Close the rear end of a 100 mm bore air barrel, 105 mm outside, at up to 10 bar and in coolant mist. Behind the barrel's end, four M8 tie rods on an 84 mm square reach 12 mm, and their nuts have 12 mm sleeves 17 mm long under 15 mm heads; an R3/8 elbow that brings air and carries the valve seats 57 mm from the axis, and an R1/8 blow elbow seats 55 mm from it, a quarter turn anticlockwise as seen from behind, both centred 11.5 mm back. At rest the piston's buffer, 40 mm inside and 56.6 mm outside, lies 7 mm inside the barrel against a polyurethane ring, 40 × 56.6 × 4 mm, that this part holds, while the plunger's end and its 16 mm nut stand up to 11 mm back, and air must still reach the whole piston; 3,000 a year.

With the buffers closed, air in the middle would act on a 40 mm circle, only 16% of the piston. An 8 mm hole 35 mm from the axis therefore leads from the air inlet to the space outside them.

The cover is milled from 6061-T6 plate, with spigot and recess turned, and black anodised. It is 23 mm thick: 6 mm sinks for the nut heads leave 17 mm for their sleeves. A 6 mm spigot with an O-ring centres and seals the barrel.

The 40 mm recess clears the plunger's nut and goes 18 mm back, so the full width of the 10 mm inlet opens into it. Its 5 mm floor sees about 0.75 × 1 MPa × 20²/5² = 12 MPa at 10 bar. The ring sits 3 mm deep, held by a 55 mm mouth over a 56 mm groove. A 2 mm pad brings the R3/8 elbow's seat out to 57 mm.

The part in CadQuery (millimetres):

```python
"""Rear cover."""

from math import radians, tan
import cadquery as cq

# threads: d, pitch, core
G18 = (9.73, 0.907, 8.8)  # ISO 228 G1/8
G38 = (16.66, 1.337, 15.25)  # ISO 228 G3/8
PORT = {G18: 8.5, G38: 12.5}  # tapped depth of its port, ISO 1179-1
FIT = 0.04  # comes off the spigot's radius, so that it enters the air barrel
EDGE = 0.5
O_WIDE = 3.15
O_DEEP = 2
AIR_BORE = 100
SQUARE = 110
CORNER_D = 140
PITCH = 84
AIR_WAY_D = 10
REAR_T = 23
REAR_BLEND = 5
FEED_PAD_W, FEED_PAD_H, FEED_PAD_BLEND = 26, 2, 10
REAR_SPIGOT, REAR_GROOVE, RECESS_D, RECESS_FLOOR, BLOW_WAY_D = 6, -4.5, 40, 18, 5
BYPASS_D, BYPASS_R = 8, 35  # takes the air past the shut bumpers to the whole piston
BUMPER_D = 56
BUMPER_SUNK = 3
BARB_D, BUMPER_GROOVE_W = 55, 2  # a lip at the mouth of the seat keeps the bumper in
SLEEVE_NUT_HOLE, SLEEVE_NUT_SINK_D, SLEEVE_NUT_SINK = 12.5, 16, 6
CORNERS = [(i * PITCH / 2, j * PITCH / 2) for i, j in ((1, 1), (-1, 1), (-1, -1), (1, -1))]


def turned(*points):
    """A half section of (diameter, z), revolved."""
    half = cq.Workplane("XZ").polyline([(d / 2, z) for d, z in points]).close()
    return half.revolve(360, (0, 0, 0), (0, 1, 0))


def drill_point(d):
    return d / 2 / tan(radians(59))


def core_depth(pitch, deep):
    return round(deep + 1.5 * pitch + 0.15, 1)


def drilled(d, deep):
    return turned((0, 0), (d, 0), (d, -deep), (0, -deep - drill_point(d)))


def tapped(thread, way):
    """A port and the air way on from it, down from the origin."""
    d, pitch, core = thread
    deep = PORT[thread]
    core_deep = core_depth(pitch, deep)
    return turned(
        (0, 0), (d, 0), (d, -deep), (core, -deep), (core, -core_deep),
        (way, -core_deep - drill_point(core - way)), (way, -SQUARE / 2), (0, -SQUARE / 2),
    )


# the plate, with the pad of the feed port
foot = FEED_PAD_W + 2 * FEED_PAD_H / tan(radians(30))
pad = (
    cq.Workplane("XY")
    .polyline([
        (-foot / 2, SQUARE / 2),
        (foot / 2, SQUARE / 2),
        (FEED_PAD_W / 2, SQUARE / 2 + FEED_PAD_H),
        (-FEED_PAD_W / 2, SQUARE / 2 + FEED_PAD_H),
    ])
    .close()
    .extrude(REAR_T)
)
cover = (
    cq.Workplane("XY")
    .rect(SQUARE, SQUARE)
    .extrude(REAR_T)
    .intersect(cq.Workplane("XY").circle(CORNER_D / 2).extrude(REAR_T))
    .edges("|Z")
    .fillet(REAR_BLEND)
    .union(pad)
)
cover = (
    cover.edges("|Z")
    .edges(cq.selectors.BoxSelector(
        (-foot / 2 - 1, SQUARE / 2 - 1, 0), (foot / 2 + 1, SQUARE / 2 + 1, REAR_T)
    ))
    .fillet(FEED_PAD_BLEND)
)
cover = cover.edges("|Z and >Y").fillet(3)
cover = cover.faces(">Z").edges().chamfer(EDGE)

# the spigot and its O-ring groove
spigot_d = AIR_BORE - 2 * FIT
groove_d = AIR_BORE - 2 * O_DEEP
cover = cover.union(turned(
    (0, -REAR_SPIGOT),
    (spigot_d - 2 * EDGE, -REAR_SPIGOT),
    (spigot_d, -REAR_SPIGOT + EDGE),
    (spigot_d, REAR_GROOVE),
    (groove_d, REAR_GROOVE),
    (groove_d, REAR_GROOVE + O_WIDE),
    (spigot_d, REAR_GROOVE + O_WIDE),
    (spigot_d, 0),
    (0, 0),
))

# the recess and the bumper's seat
seat = BUMPER_SUNK - REAR_SPIGOT
cover = cover.cut(turned(
    (0, -REAR_SPIGOT),
    (BARB_D, -REAR_SPIGOT),
    (BARB_D, seat - BUMPER_GROOVE_W),
    (BUMPER_D, seat - BUMPER_GROOVE_W),
    (BUMPER_D, seat),
    (RECESS_D, seat),
    (RECESS_D, RECESS_FLOOR),
    (0, RECESS_FLOOR),
))

cover = (
    cover.faces(">Z")
    .workplane(origin=(0, 0, REAR_T))
    .pushPoints(CORNERS)
    .cboreHole(SLEEVE_NUT_HOLE, SLEEVE_NUT_SINK_D, SLEEVE_NUT_SINK)
)

# the ports and the bypass
feed = (
    tapped(G38, AIR_WAY_D)
    .rotate((0, 0, 0), (1, 0, 0), -90)
    .translate((0, SQUARE / 2 + FEED_PAD_H, REAR_T / 2))
)
blow = (
    tapped(G18, BLOW_WAY_D)
    .rotate((0, 0, 0), (0, 1, 0), -90)
    .translate((-SQUARE / 2, 0, REAR_T / 2))
)
bypass = (
    drilled(BYPASS_D, REAR_SPIGOT + REAR_T / 2)
    .rotate((0, 0, 0), (1, 0, 0), 180)
    .translate((0, BYPASS_R, -REAR_SPIGOT))
)
result = cover.cut(feed).cut(blow).cut(bypass)
```
